A folding drone arm is locked open by a hand lever that pulls a hook against a fixed pin. Design the hook. Datum: the fixed pin's axis, lock shut; x along the arm toward the lever, y toward the arm.

- Fixed pin: 10 mm, held between two ears 55 mm apart.
- Lever: 23 mm wide, centred between the ears. The hook hangs from it on a 5 mm cross pin, 36 mm long, at (64, 2.8). The lever itself turns on a 5 mm pin, 22 mm long, at (52, 1).
- Pull when shut: 1 kN, shared evenly by the lever's two sides.
- The hook must not drop off the pin as the lever begins to slacken, but must lift away toward -y once it is free.
- Above it: a wall at y = 6 as far as x = 11, then a sleeve at y = 13.
- Midway between the ears, at x = -12: a 6 mm sensor with a nut 8 mm across flats, which stands out from the wall to y = -6.8. Its lead leaves toward -y.
- Worked by gloved hand; sprayed and washed daily.
- 160,000 a year.

The lever stands in the middle, so the hook straddles it: two legs about 6 mm thick and 24 mm apart, joined by a web along the outer side. The web starts at x = 6, clear of the sensor and its lead. Each leg takes 500 N.

The weakest place is under the fixed pin, where a leg is 13 mm deep and the pull passes 12 mm from its middle. Bending and tension would add to about 40 MPa in a straight beam; the seat's 5 mm radius raises that to about 60 at the inner edge, against a yield near 160 for die-cast A380.

The seat is round, and its nose reaches 1.5 mm back over the pin. The hook therefore has to move that far along the arm before it can lift off, which happens only when the lever has let go.

The die opens across the arm. The throats are undercut by the nose, so two side slides form them. The cross pin's holes are reamed to 4.97 mm for a press fit, in line through both legs. A second pair of holes, 7 mm, lies beside them, over the ends of the lever's own pin, so that it can be driven out with the hook in place.

The model, in build123d:

```python
"""Lock hook. Its nose reaches round the lock pin, so that it lifts off only once the lever has let it go.
The lock pin is the brief's fixed pin. Its axis, the brief's datum, lies here at (34, -42); x and y point the same way, and z = 0 is midway between the ears."""

from collections import namedtuple
from math import sqrt
from build123d import *

ADD, CUT, KEEP = Mode.ADD, Mode.SUBTRACT, Mode.INTERSECT
Z = Vector(0, 0, 1)
HERE = Location()
PITCH = {3: 0.5, 4: 0.7, 5: 0.8, 6: 1, 8: 1.25, 10: 1, 18: 1}
Hole = namedtuple("Hole", "at along d depth kind blind", defaults=("drill", False))


def aim(at, way):
    """A frame at a point, with its z along a direction."""
    return Plane(Vector(at), z_dir=way).location


LOCK_PIN, LEVER_PIN, HOOK_PIN = (34, -42), (86, -41), (98, -39.2)  # the hook's pin lies 1.6 past centre
LOCK_D = 10
HOOK_NOSE = 1.5


def outline(*corners):
    """A sketch through corners (x, y) or (x, y, radius)."""
    with BuildSketch() as sketch:
        area = sum(a[0] * b[1] - a[1] * b[0] for a, b in zip(corners, corners[1:] + corners[:1]))
        Polygon(*[c[:2] for c in corners[::1 if area > 0 else -1]], align=None)
        for x, y, radius in (c for c in corners if len(c) > 2 and c[2]):
            fillet(sketch.vertices().sort_by_distance((x, y, 0))[0], radius)
    return sketch.face()


def lift(point, axis, level):
    """A sketch point at a level along an axis. Sketches read (y, z) along x, (x, z) along y and (x, y) along z."""
    a, b = point
    return Vector({"x": (level, a, b), "y": (a, level, b), "z": (a, b, level)}[axis])


def prism(sketch, start, stop, taper=0, axis="z"):
    """A sketch extruded from start to stop, narrowing by its draft as it goes."""
    plane = {"x": Plane.YZ.offset(start), "y": Plane.XZ.offset(-start), "z": Plane.XY.offset(start)}[axis]
    way = lift((0, 0), axis, stop - start)
    solid = Solid.extrude(plane.location * sketch, way)
    if taper:
        sides = [f for f in solid.faces() if abs(f.normal_at().dot(way.normalized())) < 0.01]
        solid = solid.draft(sides, Plane(plane.origin, z_dir=way), taper)
    return solid


def pad(sketch, start, stop, taper=0, axis="z", mode=ADD, at=(HERE,)):
    solid = prism(sketch, start, stop, taper, axis)
    add([place * solid for place in at], mode=mode)


def drill(holes):
    """Drilled, reamed and tapped holes. A blind one ends in the drill's point, three pitches under its thread."""
    tools = []
    for hole in holes:
        r = hole.d / 2
        profile = [(0, 0), (r, 0), (r, hole.depth), (0, hole.depth + 0.6 * r * hole.blind)]
        if hole.blind and hole.kind == "tap":
            core, floor = r - PITCH[hole.d] / 2, hole.depth + 3 * PITCH[hole.d]
            profile[3:] = [(core, hole.depth), (core, floor), (0, floor + 0.6 * core)]
        tools.append(aim(hole.at, hole.along) * Solid.revolve(Plane.XZ.location * outline(*profile), 360, Axis.Z))
    add(tools, mode=CUT)


def channel(half, gap, web):
    """Turns a plan outline into a drafted channel that opens toward the arm; the web is an outline of its own."""
    pad(outline((-20, -half - 0.4), (-20, half + 0.4), (-70, half - 0.6), (-70, 0.6 - half)), 0, 200, axis="x", mode=KEEP)
    room = prism(outline((-20, -gap - 0.4), (-20, gap + 0.4), (-70, gap - 0.6), (-70, 0.6 - gap)), 0, 200, axis="x")
    add(room - prism(web, -30, 30), mode=CUT)


HOOK_HOLES = [Hole((*HOOK_PIN, 18.5), -Z, 4.97, 37, "ream"), Hole((*LEVER_PIN, 18.5), -Z, 7, 37)]


def lock_hook_slides():
    """The cores of the throat and of the seat behind the hook's nose."""
    (x, y), r = LOCK_PIN, LOCK_D / 2 + 0.04
    nose, tip = x - r + HOOK_NOSE, y + sqrt(r ** 2 - (r - HOOK_NOSE) ** 2)
    with BuildSketch() as throat:
        with BuildLine():
            Polyline((x, y - r), (x + 6.5, y - r), (x + 17, -30), (nose, -30), (nose, tip))
            ThreePointArc((nose, tip), (x - r, y), (x, y - r))
        make_face()
    return {name: prism(throat.face(), way * 11, way * 60, -0.55) for name, way in (("+Z", 1), ("-Z", -1))}


cast = False

x = LOCK_PIN[0]
with BuildPart() as hook:
    pad(outline((x - 13, -39.5, 3), (x - 12.5, -56.5, 11), (44, -63.5, 20), (74, -60, 20), (105, -45, 6), (105.5, -31.5, 6), (60, -31.5), (52, -36.5), (x - 4.5, -37)), -20, 20)
    channel(18, 12, outline((40.3, -70), (40, -60), (43, -58.5), (78, -56), (77.7, -70)))
    add(list(lock_hook_slides().values()), mode=CUT)
    if not cast:
        drill(HOOK_HOLES)

result = hook.part
```
